The brush roller of a robot vacuum needs a bearing holder at its idle end, one that stays on the roller when the owner lifts it out.

Measure outward from the roller's end face, on its axis. The tunnel's end wall runs from 2.2 to 4.0 mm. It has a slot, open at the bottom, with a round top of 6.15 mm radius about the axis; it is 12.3 mm wide there and 12.6 mm at its foot, 13 mm below. A removable frame closes the slot from underneath at that level.

The bearing is a 683ZZ, with a metal shield on each side: 3 x 7 x 3 mm, on a 3 mm pin fixed in the roller.

The roller turns at 1,200 rpm. A jam of 0.3 N m at its 20 mm radius can put 15 N on this end. Hair and grit are everywhere. Quantity: 60,000 a year.

The slot is open below, so the cap becomes a key that slides up into it with the roller. I follow the slot's outline with 0.15 mm of play and cut the foot flat at 13 mm, where the frame holds it. The long flanks also stop the cap from turning with the bearing.

Loads are small: 15 N on a 7 x 3 mm seat is 0.7 MPa, so moulded ABS will do. The seat is 6.96 mm for a press on the outer ring, with a chamfer to start it. Behind it a shoulder with a 5.4 mm hole stops the outer ring and stays clear of the inner one.

On the roller's side I add an 18 mm disc, 1.3 mm thick. It is wider than the slot, so the cap cannot slip out through the wall, and it hinders hair on its way to the bearing. It stands 0.3 mm off the roller, so that it does not rub. A single hair, about 0.1 mm thick, can still pass that gap, so the bearing needs its own shields.

CAD program (FreeCAD, mm):

```python
"""Roller cap. X runs along the roller's axis: the roller's end face lies at x = -88, outward is -X, and Z points up."""

import math
import FreeCAD as App
import Part
from FreeCAD import Vector

ROLLER_L = 164
X_ROLLER = -6
X_TUNNEL = -92
TUNNEL_SKIRT = -13


def toward(r, angle, start=(0, 0)):
    return start[0] + r * math.cos(math.radians(angle)), start[1] + r * math.sin(math.radians(angle))


def hull(circles, x):
    """A taut band round circles (y, z, radius), listed anticlockwise."""
    pairs = list(zip(circles, circles[1:] + circles[:1]))
    normals = [math.degrees(math.atan2(b[1] - a[1], b[0] - a[0]) - math.acos((a[2] - b[2]) / math.dist(a[:2], b[:2]))) for a, b in pairs]
    edges = []
    for (a, b), start, end in zip(pairs, normals[-1:] + normals, normals):
        turn = (end - start) % 360
        edges.append(Part.Arc(*(Vector(x, *toward(a[2], start + turn * f, a)) for f in (0, 0.5, 1))).toShape())
        edges.append(Part.LineSegment(Vector(x, *toward(a[2], end, a)), Vector(x, *toward(b[2], end, b))).toShape())
    return Part.Face(Part.Wire(edges))


ALONG_X = Vector(1, 0, 0)
X_ROLLER_ENDS = (X_ROLLER - ROLLER_L / 2, X_ROLLER + ROLLER_L / 2)
X_CAP = X_TUNNEL + 2.4
BEARING_D = 7
BEARING_W = 3


def cap_key(x0, x1):
    face = hull([(0, 0, 6), (-4.4, TUNNEL_SKIRT - 4, 1.8), (4.4, TUNNEL_SKIRT - 4, 1.8)], x0)
    return face.extrude(ALONG_X * (x1 - x0))


def bearing_seat(mouth, through):
    """For a 683ZZ bearing, with a shoulder for its outer ring."""
    r = BEARING_D / 2 - 0.02
    start = Vector(mouth, 0, 0)
    return [
        Part.makeCylinder(r, BEARING_W, start, -ALONG_X),
        Part.makeCone(r + 0.3, r, 0.3, start, -ALONG_X),
        Part.makeCylinder(2.7, mouth - through, start, -ALONG_X),
    ]


inner = X_ROLLER_ENDS[0] - 0.3
part = Part.makeCylinder(9, inner - X_CAP, Vector(X_CAP, 0, 0), ALONG_X)
key = cap_key(X_TUNNEL - 0.5, X_CAP)
key = key.cut(Part.makeBox(inner - (X_TUNNEL - 1), 40, 10, Vector(X_TUNNEL - 1, -20, TUNNEL_SKIRT - 10)))
part = part.fuse(key).removeSplitter()
for tool in bearing_seat(inner, X_TUNNEL - 0.5):
    part = part.cut(tool)

result = part.removeSplitter()
Part.show(result)
```
